Please design the cushion on the end stop of a robot arm. A fixed steel bar, 50 in diameter and 310 long between two cheeks, lies 236 from the shoulder's axis. Two links turn about that axis and meet the bar at both ends of their ranges.

Measured along the bar from its middle, the contacts lie up to 105 to either side for one link, and from 108 to 150 on the far side for the other. At the end of its normal range, each striking face is 36.5 from the bar's axis; it must not touch the cushion before that. Past that point the link has to be held within 3°.

The worst steady push is the drive's peak plus the weight, 17 kN m. The shortest lever to a contact is 206, so the bar takes up to 82 kN from it. If the control fails, a link can also arrive at its full speed of 136° a second, with the 160 kg load moving at 3.09 m/s for the first link and 3.38 m/s for the other. It sits inside a cover, with some grease about. 100 a year.

One plain tube over almost the whole bar serves every contact, so nobody has to position separate pads. It is polyurethane of 95 Shore A, which takes far more pressure than soft rubber and doesn't mind grease.

The outside is 70, so a striking face at 36.5 has 1.5 mm left, about 0.4° of travel. The bore is 50 to suit the bar, which leaves a 10 mm wall. At the shortest lever, 206, the 3° allowed are 10.8 mm, so the wall may give by 9.3 mm at most. How far 82 kN really presses it in has to be tested.

The tube and the bar are not sized for a blow at full speed. With the first link the 160 kg alone then carry about 760 J, and stopping them within 9.3 mm takes another 82 kN on average, so the bar would see at least 164 kN, twice its load. With the other they carry about 915 J, which over the 10.9 mm allowed at its lever of 236 takes 84 kN on top of a steady 72 kN. Before the robot runs, its safety control must therefore brake each link early enough that it is down to 10° a second at the end of its normal range, where the 160 kg carry only 4 to 5 J.

At 300 long it reaches the outermost contact at 150 and leaves 5 mm at each cheek for fitting. It is glued to the middle of the bar, as it could otherwise slide by those 5 mm and leave part of that contact bare. The tube is sawn from stock, with no mould and no further machining.

The part in CadQuery (millimetres):

```python
"""Stop buffer."""

import cadquery as cq

STOP_D = 50
BUFFER_D = 70
BUFFER_L = 300

result = (
    cq.Workplane("XY")
    .workplane(offset=-BUFFER_L / 2)
    .circle(BUFFER_D / 2)
    .circle(STOP_D / 2)
    .extrude(BUFFER_L)
)
```
